A post behind a polar rover's turbine holds the bearing seat of a horizontal balance bar. It is welded to a level aluminium plate, 20 mm thick and 90 mm wide, that spans the frame and will be bored to suit it. Heights count from the plate's upper face.

The seat's shoulder, 60 mm across, rests on the post at 290 mm, and its spigot of 49.7 mm reaches 40 mm down inside. Three M5 screws, evenly spaced, enter the seat from the side 12 mm below the shoulder. A 10 mm bar for a weather sensor is welded on at 200 mm. In a storm, two rods pull the balance bar the same way with 0.83 kN each, at 350 mm. Snow and meltwater get everywhere, so nothing may collect inside. Two posts are made a year.

The rods bend the post with 1.66 kN x 350 mm = 581 N m at the plate. The seat is round, so a round tube suits it. The spigot asks for a 50 mm bore and the shoulder for 60 mm outside, so I take 60 x 5 in 6061, which welds to the plate. Its section modulus is about 11,000 mm³, which gives 53 MPa.

I saw it to 310 mm, 20 more than the height above the plate. The tube then passes through the plate and can be welded on both faces, and its open foot lets water out.

Three 5.5 mm holes, cross-drilled in a jig 12 mm below the top, take the seat's screws.

The part in build123d (millimetres):

```python
"""Column. Its foot lies on z = 0, 20 below the plate's upper face. RAIL_TOP (that face), COLUMN_TOP, COLUMN_FOOT and SEAT_SCREW_Z are heights above the ground."""

from math import cos, radians, sin
from build123d import *

CLEAR = {3: 3.4, 4: 4.5, 5: 5.5, 6: 6.6, 8: 9, 10: 11, 12: 12.5}
RAIL_TOP = 480
COLUMN_D, COLUMN_WALL, COLUMN_TOP, COLUMN_BEARER = 60, 5, 770, (90, 20)
COLUMN_FOOT = RAIL_TOP - COLUMN_BEARER[1]
SEAT_SCREW_Z = 758


def circle_of(d, count, start=0):
    return [(d / 2 * cos(radians(start + 360 * k / count)), d / 2 * sin(radians(start + 360 * k / count))) for k in range(count)]


UP, DOWN = (Align.CENTER, Align.CENTER, Align.MIN), (Align.CENTER, Align.CENTER, Align.MAX)


def facing(origin, normal, across=(1, 0, 0)):
    return Plane(origin, x_dir=across, z_dir=normal)


def drill(face, points, d, depth):
    with Locations(face), Locations(*points):
        Cylinder(d / 2, depth, align=DOWN, mode=Mode.SUBTRACT)


def disc(d, z0, z1, mode=Mode.ADD):
    with Locations((0, 0, z0)):
        Cylinder(d / 2, z1 - z0, align=UP, mode=mode)


def round_tube(d, wall, length):
    with BuildPart() as tube:
        disc(d, 0, length)
        disc(d - 2 * wall, 0, length, Mode.SUBTRACT)
    return tube.part


SEAT_SCREWS = [facing((x, y, 0), (x, y, 0), (0, 0, 1)) for x, y in circle_of(COLUMN_D, 3, 60)]

with BuildPart() as column:
    add(round_tube(COLUMN_D, COLUMN_WALL, COLUMN_TOP - COLUMN_FOOT))
    for face in SEAT_SCREWS:
        drill(face, [(SEAT_SCREW_Z - COLUMN_FOOT, 0)], CLEAR[5], 2 * COLUMN_WALL)

result = column.part
```
